Please design the closure for a 5 mL polypropylene sample tube. It screws on by gloved hand and must hold 95 kPa inside.

Take the tube's rim as datum, with depths measured down from it:
- Rim: flat from 15.5 to 17.3 mm diameter.
- Bore: a cone from 15.5 mm at the rim to 15.0 mm at 0.8 mm depth, then straight.
- Neck: 17.3 mm outside. One right-hand ridge, 18.35 mm across, pitch 2.1 mm, over 480 degrees. Its crest is 0.4 mm wide and its middle starts at 2.1 mm depth. The load flank is at 40 degrees to the axis.
- All diameters ±0.05 mm.

Hand tightening reaches 0.5 N·m, misuse 1 N·m, and spinning 17,000 g. Neighbouring tubes stand at 24 mm pitch. Users write on the top. It sees deep-freeze storage, ethanol, bleach and, unscrewed, 121 °C steam. We need 2,000,000 a year.

The seal should not depend on how hard the user tightens, so it sits in the bore. A tapered lip carries a 15.2 mm bead, 0.2 mm over the bore. The bead is 1.5 mm from the panel, which puts it 0.7 mm past the cone when the rim stops on the panel.

Medical polypropylene shrinks with the tube and takes the steam. At this volume I injection mould it in one piece and strip the thread off its core. That limits the ridge to 0.45 mm deep, twice which is 4.9% of the bore, with rounded corners and faded ends.

The skirt is 0.96 mm thick and carries six groups of eight ribs for gloves. A 21 mm band at the mouth widens the rim for the stripping ring and leaves a nominal 3 mm to the next cap.

The gate is central, so no weld line crosses the lip. Its scar lies in a 0.7 mm dish, below the writing face, and a boss inside restores the wall there.

CAD program (build123d, mm):

```python
"""Cap, lying open end up, with z = 0 at its outer face.

The tube's rim stops on the panel at z = 1; depths below the rim run up from there.
"""

from math import radians, tan
from build123d import *

CAP_D, HEIGHT = 21, 8.5
BAND_H = 1.4  # plain ring at the open end
SKIRT_D = 20.5  # over the smooth lands, under the band
BEVEL_W, BEVEL_H = 0.9, 0.5  # round the closed end
BORE_D, ENTRY_R = 18.6, 0.5  # at the mouth; the bore is the thread's root
PANEL = 1
CORNER_R = 0.5  # between skirt and panel
DRAFT = tan(radians(0.6))
GROUPS, RIBS, RIB_STEP = 6, 8, 4.4
RIB_CIRCLE_D, RIB_R = 20.35, 0.3
RIB_LENGTH = HEIGHT - BAND_H
LIP_D, BEAD_H = 15.2, 1.5  # the bead's crest, held to 0.05 either way, and its height above the panel
RELIEF = 0.1
LIP_BORE_D, LIP_H, LIP_ROOT_R = 13.6, 2, 0.25
LEAD_IN, LIP_TIP, LIP_TIP_R = 0.2, 0.3, 0.1
BOSS_D, BOSS_SLOPE = 9.2, 0.8
RING_D, RING_H = 6, 0.8
DOME_D, DOME_FOOT, DOME_H = 3.6, 0.6, 1
DISH_D, DISH_DEPTH = 8.6, 0.7  # in the outer face, keeps the wall under the boss even
GATE_D, SCAR_D, SCAR_H = 0.8, 1.1, 0.3  # the hot tip's scar in the dish: a cone that breaks at its small end
PITCH, SPAN = 2.1, 480  # span in degrees
THREAD_DEPTH, CREST_W, THREAD_R = 0.45, 0.4, 0.3  # root and crest diameters are held to 0.05 either way
RAMP, BACK = 40, 60  # flanks to the axis: the ramp faces the panel, bears the load and rides out of the core
THREAD_TOP, THREAD_START = 6.4, 130  # height and bearing of the end at the mouth
FADE = 24  # degrees in which each end sinks into the wall
UP = (Align.CENTER, Align.CENTER, Align.MIN)


def grip_outline(inset):
    """The skirt with its ribs, smaller all round by inset than under the band."""
    with BuildSketch() as outline:
        Circle(SKIRT_D / 2 - inset)
        with PolarLocations(0, GROUPS, start_angle=-90):
            with PolarLocations(RIB_CIRCLE_D / 2, RIBS, start_angle=-RIB_STEP * (RIBS - 1) / 2, angular_range=RIB_STEP * RIBS):
                Circle(RIB_R - inset)
    return outline.sketch


def bore_radius(z):
    return BORE_D / 2 - DRAFT * (HEIGHT - z)


def hollow_section():
    """Half of the room inside: bore, rim channel, lip and centre boss."""
    corner = (bore_radius(PANEL), PANEL)
    lip_roots = [(LIP_D / 2 - RELIEF, PANEL), (LIP_BORE_D / 2, PANEL)]
    bead = (LIP_D / 2, PANEL + BEAD_H)
    lip_tip = [(LIP_D / 2 - LEAD_IN - across, PANEL + LIP_H) for across in (0, LIP_TIP)]
    boss_foot, dome_foot, dome_top = (BOSS_D / 2, PANEL), (DOME_D / 2, PANEL + DOME_FOOT), (0, PANEL + DOME_H)
    with BuildSketch() as section:
        with BuildLine():
            Polyline(dome_top, (0, HEIGHT), (BORE_D / 2, HEIGHT), corner, lip_roots[0], bead)
            TangentArc(bead, lip_tip[0], tangent=(RELIEF, BEAD_H))
            Polyline(*lip_tip, lip_roots[1], boss_foot)
            Spline(boss_foot, (RING_D / 2, PANEL + RING_H), dome_foot, tangents=[(-1, BOSS_SLOPE), (-1, 0), (-1, 0)])
            TangentArc(dome_top, dome_foot, tangent=(1, 0))
        make_face()
        for points, radius in (([corner], CORNER_R), (lip_roots, LIP_ROOT_R), (lip_tip, LIP_TIP_R)):
            fillet([section.vertices().sort_by_distance(point)[0] for point in points], radius)
    return section.sketch


def thread_ridge():
    """A rounded section, lofted down the helix; its foot lies just inside the wall."""
    foot, buried = THREAD_DEPTH + 0.02, THREAD_DEPTH + 0.2
    low, high = -CREST_W / 2 - foot / tan(radians(RAMP)), CREST_W / 2 + foot / tan(radians(BACK))
    corners = [(foot, high), (0, CREST_W / 2), (0, -CREST_W / 2), (foot, low)]
    with BuildSketch() as section:
        Polygon((buried, high + THREAD_R), (foot, high + THREAD_R), *corners, (foot, low - THREAD_R), (buried, low - THREAD_R), align=None)
        fillet([section.vertices().sort_by_distance(point)[0] for point in corners], THREAD_R)
    with BuildPart() as ridge:
        for angle in range(0, SPAN + 1, FADE // 3):
            z = THREAD_TOP - PITCH * angle / 360
            sunk = foot * max(1 - min(angle, SPAN - angle) / FADE, 0) ** 2
            with BuildSketch(Plane.XZ.rotated((0, 0, THREAD_START - angle))):
                with Locations((bore_radius(z) - THREAD_DEPTH + sunk, z)):
                    add(section.sketch)
        loft()
    return ridge.part


with BuildPart() as cap:
    # Ribbed skirt and band
    for z in (0, RIB_LENGTH):
        with BuildSketch(Plane.XY.offset(z)):
            add(grip_outline(DRAFT * (RIB_LENGTH - z)))
    loft(ruled=True)
    face_r = SKIRT_D / 2 - DRAFT * RIB_LENGTH - BEVEL_W
    Cone(face_r, face_r + HEIGHT * BEVEL_W / BEVEL_H, HEIGHT, align=UP, mode=Mode.INTERSECT)
    with Locations((0, 0, RIB_LENGTH)):
        Cone(CAP_D / 2 - DRAFT * BAND_H, CAP_D / 2, BAND_H, align=UP)
    # Inside, entry and thread
    with BuildSketch(Plane.XZ):
        add(hollow_section())
    revolve(axis=Axis.Z, mode=Mode.SUBTRACT)
    fillet(cap.faces().sort_by(Axis.Z)[-1].inner_wires()[0].edges(), ENTRY_R)
    add(thread_ridge())
    # Dish and gate scar
    Cone(DISH_D / 2, RING_D / 2, DISH_DEPTH, align=UP, mode=Mode.SUBTRACT)
    with Locations((0, 0, DISH_DEPTH - SCAR_H)):
        Cone(GATE_D / 2, SCAR_D / 2, SCAR_H, align=UP)

result = cap.part
```
